A lever's roller lifts an upright shaft by this part, while the shaft is free to turn through 90°. Take the roller's centre at its lowest as zero height, and the shaft's axis as the radial datum.

The roller is 16 mm across and lies level, pointing at the axis; it covers radii from 14.5 to 24.5 mm. It rises 30 mm and wanders 2.5 mm sideways. Vertical play must not exceed 0.02 mm.

The shaft's foot is 16 mm across and 11 mm long, below a 20 mm shoulder that stands at +13. It has an M8 thread in its end, reached from below through a 22 mm opening.

The floor is at −17 and the part above at +45, which leaves 15 mm over the roller's centre when raised. The lever's face passes 25 mm from the axis. The load is 200 N, in oil. Make 300 a year.

A round groove lets the roller push at any shaft angle and drift sideways, so a turned spool does the job. The groove is 16.02 mm high. Its root is 26 mm across, which keeps 1.5 mm from the roller's end, and its 48 mm flanges clear the lever's face by 1 mm.

Each flange is 5 mm thick. The 200 N acts about 6 mm out from the root, and over a 16 mm width that bends the flange with some 19 MPa. Wear matters more, so the steel is case-hardened to 60 HRC and the groove and bore are ground afterwards.

The 16 mm bore is 11.5 mm deep for an 11 mm foot, so the shaft's shoulder seats first. An M8 screw from below draws it home. Its head lies in an 8.5 mm counterbore, with 6 mm of floor between.

CAD program (CadQuery, mm):

```python
"""Spool."""

import cadquery as cq

ROLLER_D = 16
SPOOL_D, SPOOL_H, SPOOL_ROOT_D, SPOOL_PLAY, FOOT_D, FOOT_L = 48, 26, 26, 0.02, 16, 11
M8_CLEAR = 9
M8_SINK = 14
M8_SINK_DEPTH = 8.5

groove = (
    cq.Workplane("XY")
    .circle(SPOOL_D)
    .circle(SPOOL_ROOT_D / 2)
    .extrude((ROLLER_D + SPOOL_PLAY) / 2, both=True)
)

spool = (
    cq.Workplane("XY")
    .cylinder(SPOOL_H, SPOOL_D / 2)
    .cut(groove)
    .faces(">Z")
    .workplane(origin=(0, 0, 0))
    .hole(FOOT_D, FOOT_L + 0.5)
    .faces("<Z")
    .workplane(origin=(0, 0, 0))
    .cboreHole(M8_CLEAR, M8_SINK, M8_SINK_DEPTH)
)

result = spool
```
